Six transistors on a drone's speed controller lose about 25 W together in bursts of 5 s. Air passes along the board at up to 240 km/h. This part cools them. Datum: outer face of the soft thermal pad that covers them, on its centre line.

- Pad: 15.2 mm across the airflow, 18 mm along it.
- A printed cover presses this part onto the pad. Its inner face is 2.1 mm above the datum and its outer face 3.4 mm. It has a window 12 mm wide along the airflow, which starts 0.2 mm beyond the pad's downstream end and runs to the cover's upstream end; that end, 4.5 mm beyond the pad, is open.
- Nothing may stand out beyond the cover.
- A live copper bar stands 8.5 mm from the centre line on one side; solder joints begin 9.4 mm out on the other.
- Forty a year, as light as possible.

Height is the limit: 3.4 mm in all. I use a 1 mm base with seven fins, 0.8 mm thick and 1.6 mm apart, which makes 15.2 mm, the pad's width, and stays 0.9 mm from the live bar. The length of 22.5 mm runs from the pad's far end to the cover's open end, where the air enters.

The five inner fins stand in the cover's window, flush with its outside. The two outer ones are cut down to 2.1 mm, and the window's edges press on them.

The surface is about 9 cm². At some 200 W/m²K it sheds 0.2 W per kelvin, so 25 W can't be held for long; the sink suits bursts, to be tested.

Aluminium 6061 conducts well. At forty a year, milling straight slots in flat bar needs no die. Outline and fins are cut in one set-up, then the holding stub is faced off.

CAD program (CadQuery, mm):

```python
"""Heat sink. Its base lies on z = 0; the fins run along y."""

import cadquery as cq

BLOCK_T = 8.5
BLOCK_WALL = 1.3
BLOCK_H = 35
PCB_T = 1.6
ESC_GAP = 1.8
FET_H, HEAT_PAD_T = 1, 0.7  # the pad as squeezed from 1, which takes up the scatter of the printed block
FINS = 7
FIN_T = 0.8
FIN_GAP = 1.6
SINK_BASE = 1
SINK_FROM = -5
SINK_W, SINK_L, SINK_Z = FINS * FIN_T + (FINS - 1) * FIN_GAP, BLOCK_H / 2 - SINK_FROM, ESC_GAP + PCB_T + FET_H + HEAT_PAD_T
SINK_H = BLOCK_T - SINK_Z

gaps = (
    cq.Workplane("XY", origin=(0, 0, SINK_BASE))
    .rarray(FIN_T + FIN_GAP, 1, FINS - 1, 1)
    .rect(FIN_GAP, SINK_L)
    .extrude(SINK_H)
)
outer_fin_tops = (
    cq.Workplane("XY", origin=(0, 0, SINK_H - BLOCK_WALL))
    .rarray(SINK_W - FIN_T, 1, 2, 1)
    .rect(FIN_T, SINK_L)
    .extrude(SINK_H)
)
sink = (
    cq.Workplane("XY")
    .box(SINK_W, SINK_L, SINK_H, centered=(True, True, False))
    .cut(gaps)
    .cut(outer_fin_tops)
)

result = sink
```
